Design the planet wheel of a fine-focus reduction that sits inside a microscope's knob. Three of them roll between a central pinion and a fixed ring and carry the output round.
- Teeth throughout: module 0.5, 20 degrees.
- Central pinion: acetal, 12 teeth, profile shift +0.3 module.
- Ring: acetal, 60 internal teeth, profile shift -0.3 module.
- Distance from the central axis to the wheel's pin: 9.0 mm.
- Pin: cast zinc, 4 mm, slightly tapered, with a shoulder at its foot.
- Axial room from that shoulder to the next gear: 4.2 mm.
- Load: a slipping clutch upstream limits each tooth contact to about 11 N.
- Slow hand motion, light grease, quiet running.
- Three in each microscope, 60,000 a year.

Sixty thousand small wheels with light loads call for moulding, not hobbing. Both mating gears are acetal, so I use PA6 nylon: unlike plastics rub with less wear and squeak than acetal on itself.

At 9 mm centres against 12 teeth, module 0.5 leaves 24 teeth. The pinion is shifted outward by 0.3 module, so this wheel is shifted inward by the same amount, which keeps the standard centre distance. It comes out 12.7 mm over the tips. The teeth are thinned by 0.05 mm for backlash, since moulded gears vary.

The wheel is 4 mm wide in a 4.2 mm space, so it turns freely and still uses nearly all the width. With 11 N at a tooth's tip, a sharp-cornered root, 0.70 mm thick and 1.04 mm below the load, would see about 33 MPa. Moist PA6 yields at about 45 MPa, which leaves little to spare for the notch. So the roots have a 0.15 mm radius, which still clears the tips of the pinion and the ring. The weakest section is then 0.72 mm thick and 0.93 mm below the load, and sees about 28 MPa. The curve of the radius raises that about 1.3 times, to 36 MPa, so the tooth holds. The 4.2 mm bore runs loosely on the tapered pin and needs no bush at hand speed. Plain flat faces and an even 3.1 mm of nylon between bore and tooth roots keep the moulding round.

CAD program (CadQuery, mm):

```python
"""Planet."""

from math import acos, cos, pi, sin, tan
import cadquery as cq

MODULE = 0.5
SHIFT = 0.3
PLANET_TEETH = 24
PLANET_PIN = 4
GEAR_W = 4
GEAR_PLAY = 0.2
ROOT_RADIUS = 0.15  # a sharp root would notch the bent tooth


def gear(teeth, shift=0, backlash=0.05, tip=1, root=1.25):
    """Involute outline, 20 degrees, with a tooth on +x."""
    pitch_r = MODULE * teeth / 2
    base_r, tip_r, root_r = pitch_r * cos(pi / 9), pitch_r + MODULE * (tip + shift), pitch_r - MODULE * (root - shift)
    mid_r = (base_r + tip_r) / 2

    def involute(r):
        a = acos(min(base_r / r, 1))
        return tan(a) - a

    def half(r):
        return (pi / 2 + 2 * shift * tan(pi / 9) - backlash / MODULE) / teeth + involute(pitch_r) - involute(r)

    def spot(r, k, side):
        angle = 2 * pi * k / teeth + side * half(r)
        return r * cos(angle), r * sin(angle)

    outline = cq.Workplane("XY").moveTo(*spot(root_r, 0, -1))
    for k in range(teeth):
        if k > 0:
            outline = outline.lineTo(*spot(root_r, k, -1))
        outline = (
            outline.lineTo(*spot(base_r, k, -1))
            .threePointArc(spot(mid_r, k, -1), spot(tip_r, k, -1))
            .lineTo(*spot(tip_r, k, 1))
            .threePointArc(spot(mid_r, k, 1), spot(base_r, k, 1))
            .lineTo(*spot(root_r, k, 1))
        )
    return outline.close()


wheel = gear(PLANET_TEETH, -SHIFT).extrude(GEAR_W)
inside = MODULE * (PLANET_TEETH / 2 - 1)  # only the root corners lie within this radius
corners = [e for e in wheel.edges("|Z").vals() if e.Center().x ** 2 + e.Center().y ** 2 < inside**2]

planet = (
    wheel.newObject(corners)
    .fillet(ROOT_RADIUS)
    .rotate((0, 0, 0), (0, 0, 1), 180 / PLANET_TEETH)
    .faces(">Z")
    .workplane(origin=(0, 0, GEAR_W))
    .hole(PLANET_PIN + GEAR_PLAY)
)

result = planet
```
